A desk flap hangs on two folding stays, each of two links joined at a knee; this is the lower link, 600 a year. It turns on 5.25 mm journals at the knee and at the flap, 188.4 mm apart, each 3.4 mm long between shoulders. When the flap is level, the links must stop at 172 degrees to each other and never pass into line. For this the upper link carries a 5.25 mm stud on its centre line, 25 mm from the knee, standing in this link's plane. The stay then pulls with about 300 N between its outer pivots. As the flap shuts, the knee folds by a further 135 degrees. The link is in view whenever the desk is open.

Since the stay stops 8 degrees short of straight, its pull also bends it. The knee lies 13 mm off the line of pull, so 300 × 13 is 3.9 N m, which this link must pass to the stud.

I carry the link past the knee as a tail 29 mm long. Its lower edge lies 0.85 mm beyond the centre line, exactly where the stud's side arrives at 172 degrees. The stud presses on it with 3.9 N m / 25 mm, about 160 N. Only one side of the tail is kept, so the stud is free to swing away as the knee folds.

A brass strip 13 mm wide and 3.04 mm thick sees about 60 MPa at the knee hole, bending and pull together, which is modest. The thickness leaves 0.2 mm of play on each face, and the 5.5 mm holes turn freely. Laser cutting makes the outline, stop and holes together, without a die; tumbling and polishing finish it.

The model, in FreeCAD:

```python
"""Lower arm."""

import FreeCAD as App
import Part
from FreeCAD import Vector
from math import cos, dist, radians, sin, tan

PITCH = 44
BOARD = 18
REAR = 15
SHELF_D = 220
LOW_Z = 324
CASE_UP = 19
CASE_DOWN = 8
LUG_FLAT = 3
SLOPE = 14
FLAP_RECESS = 8
PIVOT_DROP = 6
STAY_Y, STAY_Z, STAY_REACH, STAY_LIFT, STAY_OPEN = -183, 1068, 173, 7, 172
ARM_T, ARM_W = 3.04, 13
TAIL, TAIL_R, STUD_AT = 29, 2, 25                # the knee's stop
JOURNAL_D = 5.25
JOURNAL_HOLE = 5.5
LUG_DROP, TOP_Z = BOARD + LUG_FLAT, LOW_Z + CASE_UP * PITCH
TIE_Z = TOP_Z - LUG_DROP - CASE_DOWN * PITCH     # the cabinet hangs by its top; the screws into its floor float in their holes
FLOOR_Z = TIE_Z + BOARD / 2
FLAP_Z = FLOOR_Z
LEAN = radians(SLOPE)


def front_y(z):
    """The cabinet's sloping front at a height."""
    return REAR - SHELF_D - (TOP_Z - z) * tan(LEAN)


PIVOT_Z = FLAP_Z - PIVOT_DROP
PIVOT_Y = front_y(PIVOT_Z) + (FLAP_RECESS + BOARD - PIVOT_DROP) / cos(LEAN)
STAY_TOP, STAY_FOOT = (STAY_Y, STAY_Z), (PIVOT_Y - STAY_REACH, FLAP_Z + STAY_LIFT)
STAY_SAG = (180 - STAY_OPEN) / 2
ARM_L = dist(STAY_TOP, STAY_FOOT) / 2 / cos(radians(STAY_SAG))


def lower_arm_outline():
    """From the knee along +x; the tail meets the upper arm's stud just before the arms are in line."""
    edge = JOURNAL_D / 2 - STUD_AT * sin(radians(2 * STAY_SAG))
    z = -ARM_T / 2
    end = Part.Arc(
        Vector(ARM_L, -ARM_W / 2, z),
        Vector(ARM_L + ARM_W / 2, 0, z),
        Vector(ARM_L, ARM_W / 2, z),
    )
    sides = Part.makePolygon([
        Vector(ARM_L, ARM_W / 2, z),
        Vector(-TAIL, ARM_W / 2, z),
        Vector(-TAIL, edge, z),
        Vector(-TAIL / 2, edge, z),
        Vector(-ARM_W / 2, -ARM_W / 2, z),
        Vector(ARM_L, -ARM_W / 2, z),
    ])
    return Part.Wire([end.toShape()] + sides.Edges)


LOWER_HOLES = [(0, 0), (ARM_L, 0)]

arm = Part.Face(lower_arm_outline()).extrude(Vector(0, 0, ARM_T))
corners = [e for e in arm.Edges if e.BoundBox.ZLength > ARM_T / 2 and e.CenterOfMass.x < -1]
arm = arm.makeFillet(TAIL_R, corners)
holes = [Part.makeCylinder(JOURNAL_HOLE / 2, ARM_T + 2, Vector(x, y, -ARM_T / 2 - 1)) for x, y in LOWER_HOLES]

result = arm.cut(holes)
Part.show(result)
```
